Along each side of a generator set's skid, the web stands 100 mm behind the set's outer face, and four upright ribs have to bridge that recess and support the rail that carries the housing. With z from the ground, a rib stands on a sole at z = 6 and ends under the rail's downturned lip, 6 thick and flush with the outer face, at z = 350; the corner between sole and web has a radius of 9, and the nearest fork tunnel begins 85 from a rib's middle. The housing's estimated 1150 kg puts about 1.4 kN on each rib, rain and road dirt reach it, and 1200 are needed a year.

Sole, web and rail all have to be held at their distance, and a flat bar would support the lip at one narrow spot only. The rib is therefore a channel, 150 wide and 100 deep, with its back outward and its legs against the web. The back stands right under the rail's lip.

It is laser-cut from 4 mm S235, folded twice, welded to the side member and painted with the skid. At 150 wide it stays 10 mm clear of the nearest tunnel.

Three slots 55 wide pierce the back. Beside them 95 mm of sheet remain, and even if these carried everything the stress would be 1400 / (95 × 4) = 4 MPa.

The legs' lower inner corners are cut off by 18 mm. Square corners would ride on the 9 mm radius between sole and web, and the rib wouldn't sit down.

The model, in OpenSCAD:

```openscad
// Skid rib.

$fn = 96;

SKID_T = 6;
SKID_R = 9;
RECESS = 100;  // the web stands back from the side
LIP_Z = 350;
RIB_W = 150;
RIB_T = 4;
RIB_SLOT_W = 55;
RIB_SLOTS = [[42, 56], [178, 100], [314, 56]];  // height of the middle, length
RIB_SLOT_R = 20;
clip = SKID_T + 2 * SKID_R;
eps = 0.01;

// A rectangle standing on the first axis, with its two lower corners rounded.
module trough(width, height, radius) {
    hull() {
        for (side = [-1, 1])
            translate([side * (width / 2 - radius), radius])
                circle(radius);
        translate([-width / 2, radius])
            square([width, height - radius]);
    }
}

// Section of a folded channel: its back lies on the first axis, its legs reach up to the given height.
module channel(width, height, t, radius) {
    difference() {
        trough(width, height, radius + t);
        translate([0, t])
            trough(width - 2 * t, height - t + eps, radius);
    }
}

module rounded_rectangle(width, length, radius) {
    offset(r = radius)
        square([width - 2 * radius, length - 2 * radius], center = true);
}

difference() {
    translate([0, 0, SKID_T])
        linear_extrude(LIP_Z - SKID_T)
            channel(RIB_W, RECESS, RIB_T, RIB_T);

    // clipped lower corners of the legs
    rotate([90, 0, 90])
        linear_extrude(RIB_W + 2 * eps, center = true)
            polygon([
                [RECESS - clip - eps, -eps],
                [RECESS + eps, -eps],
                [RECESS + eps, clip + eps]
            ]);

    // slots through the back
    for (slot = RIB_SLOTS)
        translate([0, RIB_T + eps, slot[0]])
            rotate([90, 0, 0])
                linear_extrude(RIB_T + 2 * eps)
                    rounded_rectangle(RIB_SLOT_W, slot[1], RIB_SLOT_R);
}
```
